- Crosspiece in a belt conveyor's frame: it holds the two side channels at their distance and supports the flat bed on which the belt slides.
- Side channels: inner faces 938 apart, parallel, 180 high. Along their top and bottom edges a lip, 5 thick, reaches 35 inward; the upper lip's underside is 85 above the drums' axis.
- Heights from the drums' axis: bed's underside at 76, returning belt at -80. Stay between them.
- Bed: sheet 850 wide, carried every 655 or less.
- Load on one crosspiece: about 250 N of bed, belt and leaf, spread along it.
- The belt's pull tries to rack the frame out of square.
- Leaf dust, indoors.
- 84 a year.

Strength hardly matters here: 250 N over 938 mm makes 29 N·m. What counts is that the frame stays square and the bed level, since a racked frame makes the belt run off.

A 40 x 40 x 3 hollow section in mild steel sags only about 0.1 mm under that load and sees some 6 MPa. Being closed, it also resists twist, and its end can be welded to the channel's web along both upright sides and the underside, which holds the corner square. The top edge stays unwelded: the channel's lip lies only 9 mm above it and overhangs it by 35 mm, so no torch gets in. An open angle of the same size would twist.

It is sawn square to 938 mm, so its own length sets the distance between the channels and the welder needs no spacer. With its top at 76 mm, the flat part of the upper face takes the bed's welds. Its underside is at 36, far above the returning belt. There are no holes, and it is painted with the frame.

CAD program (FreeCAD, mm):

```python
"""Rear tie, along x from one channel's web at x = 0. Its centre line, z = 0, lies 56 above the drums' axis."""

import FreeCAD as App
import Part
from FreeCAD import Vector

LIGHT_TUBE = (40, 40, 3)
PLATE_T = 6
SIDE_T = 5
REAR_HALF = 480
REAR_WEB = REAR_HALF - PLATE_T


def rounded_bar(w, h, r, length):
    """A bar along x from x = 0, centred on the x axis, with its long edges rounded."""
    box = Part.makeBox(length, w, h, Vector(0, -w / 2, -h / 2))
    long_edges = [e for e in box.Edges if abs(e.CenterOfMass.x - length / 2) < 1e-6]
    return box.makeFillet(r, long_edges)


section = LIGHT_TUBE
length = 2 * (REAR_WEB - SIDE_T)

w, h, wall = section
outer = rounded_bar(w, h, 2 * wall, length)
inner = rounded_bar(w - 2 * wall, h - 2 * wall, wall, length)
bar = outer.cut(inner)

result = bar
Part.show(result)
```
